Until its cable is fitted, a servo motor's round socket must be kept free of coolant, as must the joint under the socket's flange, and whatever closes the socket must not get lost. The flange is 34 mm square and 3 mm thick, with four M3 screws at 26 mm pitch, each inside a steel ring 6 mm across that sets a 1 mm gap beneath the flange; a 24 mm body passes down through the seat. Above, the barrel is 30 mm outside and 26 mm inside, its rim stands 22 mm over the flange's underside, and the pins end 7 mm below the rim; a fitter opens it by hand, and 6,000 are needed a year.

Two seals and a tether could be three parts, but one rubber moulding does all three jobs and is held by the socket itself. NBR withstands coolant and oil.

- The foot is a 34 mm square gasket with a 25 mm hole. It is 1.25 mm thick, so the steel rings stop it at 20% squeeze.
- The plug is a hollow ring 26.6 mm across, 0.3 mm a side larger than the barrel. It enters 6 mm and stays 1 mm clear of the pins.
- The lid is 36.5 mm across, wider than the 30 mm barrel, so spray runs off outside the joint. A 7 mm wide tab stands out almost 7 mm for the fingers.
- The tether is a curved strap, 1.5 mm thick at its middle. It bends open far enough to pull the foot over the socket's back.

The part in CadQuery (millimetres):

```python
"""Socket cap. Plug, pull tab, tether and the gasket under the socket, in one piece of rubber.

z = 0 is the seat that the gasket lies on, 1 mm below the underside of the socket's flange once the screws are tight.
"""

import cadquery as cq

GASKET_FREE, GASKET_T, LIMITER_D = 1.25, 1, 6  # flat gaskets are squeezed by 20%, down to a steel ring round each screw
SOCKET_W = 34
SOCKET_PITCH = 26
SOCKET_BORE = 26
SOCKET_H = 22
SOCKET_HOLE = 25
SOCKET_SCREWS = [(x * SOCKET_PITCH / 2, y * SOCKET_PITCH / 2) for x in (1, -1) for y in (1, -1)]
CAP_D, CAP_T, CAP_PLUG, STRAP_W, STRAP_REACH, TAB_REACH = 36.5, 2, (22, 6), 7, 27.5, 25
CAP_GRIP = 0.3

lid, edge = GASKET_T + SOCKET_H, SOCKET_W / 2
top = lid + CAP_T

gasket = (
    cq.Workplane("XY")
    .rect(SOCKET_W, SOCKET_W)
    .extrude(GASKET_FREE)
    .edges("|Z")
    .fillet(3)
    .faces(">Z")
    .workplane(origin=(0, 0, 0))
    .hole(SOCKET_HOLE)
    .pushPoints(SOCKET_SCREWS)
    .hole(LIMITER_D)
)

strap = (
    cq.Workplane("XZ")
    .moveTo(-edge, 0)
    .threePointArc((-STRAP_REACH, top / 2), (-edge, top))
    .lineTo(-edge, lid)
    .threePointArc((1.5 - STRAP_REACH, top / 2), (-edge, GASKET_FREE))
    .close()
    .extrude(STRAP_W / 2, both=True)
)

cover = (
    cq.Workplane("XY", origin=(0, 0, lid))
    .circle(CAP_D / 2)
    .extrude(CAP_T)
    .moveTo(TAB_REACH / 2, 0)
    .slot2D(TAB_REACH, STRAP_W)
    .extrude(CAP_T)
)

plug = (
    cq.Workplane("XY", origin=(0, 0, lid))
    .circle(SOCKET_BORE / 2 + CAP_GRIP)
    .circle(CAP_PLUG[0] / 2)
    .extrude(-CAP_PLUG[1])
    .faces("<Z")
    .edges(cq.selectors.RadiusNthSelector(-1))
    .fillet(0.8)
)

groove = (
    cq.Workplane("XY", origin=(0, 0, top))
    .circle(SOCKET_BORE / 2)
    .circle(SOCKET_BORE / 2 - 0.7)
    .extrude(-0.2)
)

result = gasket.union(strap).union(cover).union(plug).cut(groove)
```
